Please design the palm-side half of a finger hinge that bends from 0 to 90 degrees. A hand has seven, so 35 a year.

From the axis, x runs into the link and z toward the bending side. A 2 mm steel pin joins this half to one with a 6 mm wide centre, 2 mm nose radius and a stop shoulder at x = 0, from 2 to 3 mm behind the axis, with its two side corners bevelled 0.6 mm. At 90 degrees its front mitre lies on the 45 degree line between the halves, 2.5 to 2.8 mm out.

The link offers a pocket 7.08 mm wide, its floor at z = -1.2, with a round end at x = 15.04 and an M2 countersunk screw at x = 11. The link starts at x = 7.5, with 0.5 mm bevels on both sides of the pocket's mouth. It is 10 mm wide, the hinge's other half 12 mm.

Four 0.4 mm lines, 1.9 mm wide together, loop round the pin from behind. Two strands of a rubber band cross the back, 3.2 to 5 mm from the middle, and must stay there. The pin takes up to 131 N.

A fork suits the 6 mm centre of the other half. Its gap is 6.4 mm, which leaves 0.2 mm a side and two lugs 2.8 mm thick. They carry 131 N on 2 x 2.8 x 2 mm, or 12 MPa, so greased 7075 serves without bushes. It is milled, and the pin bore is reamed to 2.03 mm.

The backs of the lugs are round about the pin at 3 mm radius, so the band runs over them as over a pulley. Ribs 1.2 mm high stand 0.2 mm outside each strand and keep it on.

Between the lugs a thin floor meets the other half's shoulder when the joint is straight. A ridge that reaches 2.8 mm in front of the axis carries the 45 degree mitre for the full bend. A 2.2 mm slot passes the four lines, and a pocket behind it lets them fan out. The tongue is 7 x 2.4 mm, with 1.3 mm radii at its root and a countersink for the screw.

The part in OpenSCAD (millimetres):

```openscad
// Hinge fork. The backs of its lugs are round about the axle: the return band runs over them as over a pulley.

$fn = 96;
eps = 0.01;

// ISO 10642, M2
COUNTERSUNK = 4.48;
CLEAR = 2.2;

LEAF_L = 7;
KNUCKLE_R = 2;
BACK = 3;  // from the axis to the back of hinge and bone

fork = 12;    // width over the fork
gap = 6.4;    // between its lugs
crest = 5.5;  // end of the raised stop
range = 90;   // flexion to the stop

STOP_FACE = 0.3;
AXLE_BORE = 2.03;

// four stays lie side by side round the axle, and fan out behind it
STAY_SLOT_W = 2.2;
STAY_FAN_L = 4.2;

// ribs on the back of a driven hinge keep the band on its lugs
FENCE_W = 0.8;
FENCE_H = 1.2;
FENCE_PLAY = 0.2;
FENCE_SETBACK = 0.5;

// room for the other half's centre; the floor meets its shoulder when the joint is straight
RELIEF_L = 2.5;
RELIEF_FLOOR = 2.1;
RELIEF_R = 0.8;

TONGUE_END = 15;
TONGUE_W = 7;
TONGUE_T = 2.4;
TONGUE_ROOT_R = 1.3;
SCREW_X = 11;
BRACKET_WAIST = 6.4;
BAND_W = 1.8;

// The height at which the mitres of the two leaves meet at the end of the range.
slope = tan(90 - range / 2);
top = min(RELIEF_L * slope + STOP_FACE, (RELIEF_L + STOP_FACE) * slope);

function arc(centre, r, from, to) =
    let (n = ceil(abs(to - from) / 360 * $fn))
    [for (i = [0:n]) let (a = from + (to - from) * i / n) centre + r * [cos(a), sin(a)]];

module countersunk_hole(depth) {
    mouth = COUNTERSUNK / 2;
    bore = CLEAR / 2;
    rotate_extrude()
        polygon([
            [0, eps], [mouth, eps], [mouth, 0], [bore, bore - mouth],
            [bore, -depth - eps], [0, -depth - eps]
        ]);
}

// Full hinge width up to the shoulder, then a round-ended tongue.
module tab_outline(start, shoulder, end, width) {
    root_x = shoulder + TONGUE_ROOT_R;
    root_y = TONGUE_W / 2 + TONGUE_ROOT_R;
    polygon(concat(
        [[start, -width / 2], [shoulder, -width / 2]],
        arc([root_x, -root_y], TONGUE_ROOT_R, 180, 90),
        arc([end - TONGUE_W / 2, 0], TONGUE_W / 2, -90, 90),
        arc([root_x, root_y], TONGUE_ROOT_R, 270, 180),
        [[shoulder, width / 2], [start, width / 2]]
    ));
}

module side_profile() {
    polygon(concat(
        [
            [RELIEF_L, KNUCKLE_R], [RELIEF_L, top - STOP_FACE], [RELIEF_L + STOP_FACE, top],
            [crest, top], [crest, TONGUE_T / 2],
            [TONGUE_END + 1, TONGUE_T / 2], [TONGUE_END + 1, -TONGUE_T / 2],
            [LEAF_L, -TONGUE_T / 2], [LEAF_L, -BACK]
        ],
        arc([0, 0], BACK, 270, 180),
        arc([KNUCKLE_R - BACK, 0], KNUCKLE_R, 180, 90)
    ));
}

module rounded_slot(start, end, across) {
    hull()
        for (x = [start + RELIEF_R, end - RELIEF_R], side = [-1, 1])
            translate([x, side * (across / 2 - RELIEF_R)])
                circle(RELIEF_R);
}

module hinge_half() {
    difference() {
        intersection() {
            rotate([90, 0, 0])
                linear_extrude(2 * fork, center = true)
                    side_profile();
            linear_extrude(2 * LEAF_L, center = true)
                tab_outline(-LEAF_L, LEAF_L, TONGUE_END, fork);
        }

        // the gap between the lugs keeps its floor behind the axis, and is cut right through before it
        translate([0, 0, -RELIEF_FLOOR])
            linear_extrude(LEAF_L)
                rounded_slot(-LEAF_L, RELIEF_L, gap);
        translate([0, 0, -BACK - eps])
            linear_extrude(LEAF_L)
                rounded_slot(-LEAF_L, 0, gap);

        rotate([90, 0, 0])
            cylinder(d = AXLE_BORE, h = fork + 2 * eps, center = true);
        translate([SCREW_X, 0, TONGUE_T / 2])
            countersunk_hole(TONGUE_T);
    }
}

// Gives a hinge half the room in which the stays fan out, and a fence outside each strand of the band.
module driven_half(fence_start) {
    difference() {
        children();
        translate([0, 0, -BACK - eps])
            linear_extrude(BACK + eps)
                rounded_slot(-STAY_FAN_L, STAY_FAN_L, STAY_SLOT_W);
    }
    for (side = [0, 1])
        mirror([0, side, 0])
            translate([fence_start, BRACKET_WAIST / 2 + BAND_W + FENCE_PLAY, -BACK - FENCE_H])
                cube([LEAF_L - fence_start, FENCE_W, FENCE_H + eps]);
}

driven_half(FENCE_SETBACK)
    hinge_half();
```
